The main air control of a spray gun is a long spindle that enters the foot of the handle from below. It needs a removable bearing that also keeps the air in. All positions are from the port's face, positive outward.

1. Port: M10 x 1 in aluminium, tapped 14 mm deep, with a 9 mm chamber beyond.
2. Spindle: M6 x 0.75 thread, then a smooth 6.4 mm length from 0.9 to 5.5. Closing the air moves it 2.25 mm inward.
3. A 7 mm clip on the spindle must meet a stop at -12.5 when fully open.
4. The spindle's knob is already on when this piece is tightened in the gun. A collar above the knob comes in to 10.2.
5. Seal: a stocked 6 x 1.5 mm O-ring, which also holds the setting. The chamber is always at supply pressure, 7 bar at worst.
6. This end of the gun gets knocked and handled.
7. Quantity: 20,000 a year.

With the knob in the way, no socket can reach this piece from the end. It therefore has a plain hexagon, 12 mm across flats and 6 mm high, that an open spanner grips from the side. Nothing on it is wider, so it is turned straight from hexagon brass bar. Nickel plating protects the end that shows.

The M10 x 1 end runs 12.5 mm into the port, and its end face stops the clip. Its thread is sealed and locked with anaerobic adhesive: the O-ring keeps air in only round the spindle, and opening the air hard against the stop turns this piece the way it unscrews. A medium-strength grade still lets a spanner remove it. Inside it is an M6 x 0.75 thread, 10 mm long, which steadies the long spindle.

The O-ring must stay on the smooth length at both ends of travel. That length covers 0.9 to 5.5 with the air open and -1.35 to 3.25 with it shut, so the groove lies from 1 to 3. It is 8.9 mm across, squeezes the cord by 17% and leaves 1.5 mm of brass under the hexagon's flats. A chamfer at the mouth leads the spindle in.

CAD program (CadQuery, mm):

```python
"""Air housing. Z points out of the port, whose face is at z = 7.5, under the hexagon."""

import cadquery as cq
from math import cos, radians, tan


def sink(wide, narrow=0, point=140):
    """How deep a drill's point is between two diameters."""
    return (wide - narrow) / 2 / tan(radians(point / 2))


SEAL_GROOVE = 2
HOUSING_L = 13.5
HOUSING_AF = 12
PISTON_D = 6.5
SPINDLE_SEAL_Z, SPINDLE_SEAL_D = 9.5, 8.9  # the O-ring's groove is in the housing, so that the spindle isn't necked
AIR_STUD = (10, 1, -5, 7.5)  # a male thread along Z: diameter, pitch, tip, shoulder
AIR_SCREW_D = 6  # the spindle's thread
REAM_DEPTH = 8.5
MOUTH_D = 7


def turned(corners):
    """A half section of (radius, z) corners, revolved about Z."""
    return cq.Workplane("XZ").polyline(corners).close().revolve(360, (0, 0), (0, 1))


def stud(thread):
    """The corners of a male thread, from its chamfered tip to the relief at its shoulder."""
    d, pitch, tip, shoulder = thread
    root, end = d / 2 - 0.75 * pitch, shoulder - 1.5 * pitch
    return [(root, tip), (d / 2, tip + 0.75 * pitch), (d / 2, end), (root, end), (root, shoulder)]


def hex_blank(af, start, end):
    """The corners of a hexagon's turned outline, chamfered at both ends."""
    return [(af / 2 - 0.2, start), (0.6 * af, start + 0.06 * af), (0.6 * af, end - 0.06 * af), (af / 2 - 0.2, end)]


_, _, tip, shoulder = AIR_STUD

housing = turned([(0, tip), *stud(AIR_STUD), *hex_blank(HOUSING_AF, shoulder, HOUSING_L), (0, HOUSING_L)])

# The hexagon's flats; the stud is well inside them
hexagon = (
    cq.Workplane("XY", origin=(0, 0, tip - 1))
    .polygon(6, HOUSING_AF / cos(radians(30)))
    .extrude(HOUSING_L - tip + 2)
)
housing = housing.intersect(hexagon)

# The stepped bore: countersunk mouth, reamed piston bore, thread through to the tip
ream_end = HOUSING_L - REAM_DEPTH
bore = turned([
    (0, tip - 1),
    (AIR_SCREW_D / 2, tip - 1),
    (AIR_SCREW_D / 2, ream_end - sink(PISTON_D, AIR_SCREW_D)),
    (PISTON_D / 2, ream_end),
    (PISTON_D / 2, HOUSING_L - sink(MOUTH_D, PISTON_D, 60)),
    (MOUTH_D / 2, HOUSING_L),
    (MOUTH_D / 2, HOUSING_L + 1),
    (0, HOUSING_L + 1),
])
housing = housing.cut(bore)

# The O-ring's groove
seal_groove = (
    cq.Workplane("XY", origin=(0, 0, SPINDLE_SEAL_Z - SEAL_GROOVE / 2))
    .circle(SPINDLE_SEAL_D / 2)
    .extrude(SEAL_GROOVE)
)
result = housing.cut(seal_groove)
```
